Staff stop our 1.5 m tall robot by hitting a button on its back. Design the housing that carries the button.

It sits on a flat, round area of the plastic back wall, 132 mm across. The centre, our datum, is 743 mm above the floor and 128.5 mm behind the robot's middle. The wall leans forward by 13 degrees. A 22 mm hole at the datum brings the wires.

The bought button needs a 22.3 mm hole in a panel of at most 5 mm. It is an emergency stop with a red 40 mm head and a 29.5 mm collar, and reaches 47 mm behind the panel's front, where its contact block is 38 mm long.

A blow of 200 N along the button's axis must not tip the robot: its line has to meet the floor within 110 mm of the middle. A charging socket lies 95 mm below the datum in the same wall and should be sheltered from rain; its panel begins 70 mm below the datum. The colour is white, and sun and rain reach it. Yearly need: 300.

The blow decides the form. A button facing straight back would push the robot over, so it sits on a sloping roof, its axis 60 degrees from the wall's normal and 17 degrees from vertical. The line then meets the floor 84 mm ahead of the middle. The slope also lets the 47 mm deep button fit above the wall.

The pod is a hollow wedge moulded in ASA, which keeps its white in the sun. All in white, it would lack the yellow background that ISO 13850 asks for behind an emergency stop's red head, so the whole sloping roof is painted yellow before the button is fitted, with a lightfast two-pack acrylic paint. Walls are 3 mm, with 3 degrees of draft on the sides. As a strip held at both ends, the roof sees about 200 x 57 / 8 = 1,425 N mm on 60 mm³: 24 MPa. The button's hole is drilled afterwards, since it lies across the mould's opening direction.

The wedge stands out about 50 mm and roofs the socket, but only against steep rain. Since the wall juts out below, the overhang is about 20 mm, from 110 mm above: rain that slants more than 10 degrees from behind still reaches the socket, and so does water that creeps down the wedge's underside. The socket needs a rubber cap as well, and the switch panel's designer is asked for one on a strap. Its 13 mm bore stretches by 6% over the socket's rim, which is 13.8 mm across and 2 mm high. It grips from outside, since a stud in the bore can open the socket's break contact, as the charger's plug does, and then the robot won't drive. The cap keeps rain out only while it is on. A 98 x 104 mm flange takes four M3 screws from outside. A 1 mm recess under it sets the squeeze of a 1.5 mm foam gasket. Fillets of 2 mm join wall and flange.

The part in CadQuery (millimetres):

```python
"""Stop pod. Carries the stop button, which is fitted and wired in it on the bench; it is screwed on from outside, and roofs the charging socket.
The origin is the datum on the wall's flat area, the pod's seat: x points to the robot's right, y up along the wall, z out of it."""

import math
import cadquery as cq

GASKET_SQUEEZED = 1
POD_W, POD_TOP, POD_LOW, POD_FACE, POD_TILT, POD_DRAFT, POD_WALL, POD_ROUND, POD_BUTTON = 66, 42, -44, 62, 60, 3, 3, 7, 35
POD_FLANGE = (98, 104)
POD_FLANGE_R = 16
POD_FLANGE_T = 4
POD_SCREWS = (84, 72)
POD_GASKET = (72, 92)
POD_FILLET = 2  # where wall and flange meet, outside and inside
STOP_HOLE = 22.3  # IEC 60947-5-1 panel hole
PANEL_HOLE = 3.8
POD_ROOF = cq.Location((0, POD_TOP, 0), (1, 0, 0), -POD_TILT)  # the sloping face, from its edge on the seat; it is painted yellow, as the stop button's background
POD_RIDGE = (POD_ROOF * cq.Location((0, -POD_FACE, 0))).toTuple()[0]
BUTTON = POD_ROOF * cq.Location((0, -POD_BUTTON, 0))


def pod_form(depth):
    """The pod's wedge, that far under its skin; it runs on below the seat."""
    top, ridge, low = cq.Vector(POD_TOP, 0, 0), cq.Vector(POD_RIDGE[1], POD_RIDGE[2], 0), cq.Vector(POD_LOW, 0, 0)
    profile = cq.Workplane("YZ").polyline([top + (top - ridge) * 0.5, ridge, low + (low - ridge) * 0.5]).close()
    if depth:
        profile = profile.offset2D(-depth)

    half = POD_W / 2 - depth
    lean = POD_FACE * math.tan(math.radians(POD_DRAFT))
    sides = (  # its sides have draft
        cq.Workplane("XZ")
        .polyline([(-half - lean, -POD_FACE), (half + lean, -POD_FACE), (half - lean, POD_FACE), (-half + lean, POD_FACE)])
        .close()
        .extrude(POD_FLANGE[1], both=True)
    )
    return (
        profile.extrude(POD_W, both=True)
        .intersect(sides)
        .edges()
        .filter(lambda e: e.Center().z > 0)
        .fillet(POD_ROUND - depth)
    )


drilled = True

above_seat = cq.Workplane("XY").box(2 * POD_FLANGE[0], 2 * POD_FLANGE[1], 2 * POD_FACE, centered=(True, True, False))
recess = (  # this recess sets the gasket's squeeze
    cq.Workplane("XY")
    .box(POD_GASKET[0] + 1, POD_GASKET[1] + 1, GASKET_SQUEEZED, centered=(True, True, False))
    .edges("|Z")
    .fillet(POD_ROUND + 0.5)
)

pod = (
    cq.Workplane("XY")
    .box(*POD_FLANGE, POD_FLANGE_T, centered=(True, True, False))
    .edges("|Z")
    .fillet(POD_FLANGE_R)
    .faces(">Z")
    .edges()
    .fillet(1.5)
    .union(pod_form(0))
    .cut(pod_form(POD_WALL))
    .intersect(above_seat)
    .cut(recess)
)

feet = [edge for face in pod.faces("|Z and (not <Z)").vals() for wire in face.innerWires() for edge in wire.Edges()]
pod = pod.newObject(feet).fillet(POD_FILLET)

if drilled:
    pod = pod.cut(cq.Workplane(cq.Plane(BUTTON)).circle(STOP_HOLE / 2).extrude(1.5 * POD_WALL, both=True))

pod = pod.cut(cq.Workplane("XY").rarray(*POD_SCREWS, 2, 2).circle(PANEL_HOLE / 2).extrude(POD_FLANGE_T))

result = pod
```
